The cleaning head of a floor robot is lifted at one point in its middle and guided by two posts. This piece joins lift and posts to the head; it is needed 1,500 times a year and lives in spray and dirty water.

Take the middle of its underside as datum, x across the robot, y rearward. The head's housing offers a flat top with M4 threads at x ±118, y ±28, and an open valley between y −23 and +23. Two 12 mm posts stand upright at x ±105, y 0, each with an M6 thread in its foot. The lift's fork has a base 46 × 18 mm with two M4 clearance holes 34 apart along x, centred on the datum. A 25 mm suction pipe rises at x −60, y 0 and bends rearward above the housing. The lift pulls with up to 300 N if the head jams.

A flat plate across the valley does the whole job: 254 × 80 mm, laser-cut from 4 mm stainless 304 and powder-coated against the wet.

It rests on the housing on both sides of the valley and takes four M4 screws. The posts' M6 screws come up from below, with their heads in the valley, through 6.6 mm holes. The fork's M4 holes are tapped in the plate, so no nuts are needed underneath.

The suction pipe passes through a 28 mm slot that is open to the rear edge. That slot makes the weakest section, since only 24.5 mm of width is left in front of it. With 300 N in the middle of a 236 mm span, the moment there is 150 N × 58 mm = 8.7 N m. The section modulus is 24.5 × 4² / 6 = 65 mm³, so the stress is about 133 MPa, under the steel's yield of about 205 MPa.

CAD program (CadQuery, mm):

```python
"""Yoke. The middle of its underside lies at x = 0, y = 0, z = 68."""

import cadquery as cq

CLEARANCE = {3: 3.4, 4: 4.5, 5: 5.5, 6: 6.6}  # ISO 273 medium
HEAVY = 4  # gauge of steel
HEAD_TOP = 68
YOKE_HOLES = (236, 56)
ELBOW_X = -60
ELBOW_D = 25
HEAD_POST_X = 105
CLEVIS_HOLES = 34

yoke = (
    cq.Workplane("XY", origin=(0, 0, HEAD_TOP))
    .box(254, 80, HEAVY, centered=(True, True, False))
    .edges("|Z")
    .fillet(8)
    .faces(">Z")
    .workplane(origin=(0, 0, 0))
    # open slot for the elbow
    .pushPoints([(ELBOW_X, 20)])
    .slot2D(ELBOW_D + 46, ELBOW_D + 3, 90)
    .cutThruAll()
    # yoke screws
    .rarray(*YOKE_HOLES, 2, 2)
    .hole(CLEARANCE[4])
    # head posts
    .pushPoints([(-HEAD_POST_X, 0), (HEAD_POST_X, 0)])
    .hole(CLEARANCE[6])
    # head clevis, tapped M4
    .pushPoints([(-CLEVIS_HOLES / 2, 0), (CLEVIS_HOLES / 2, 0)])
    .hole(4)
)

result = yoke
```
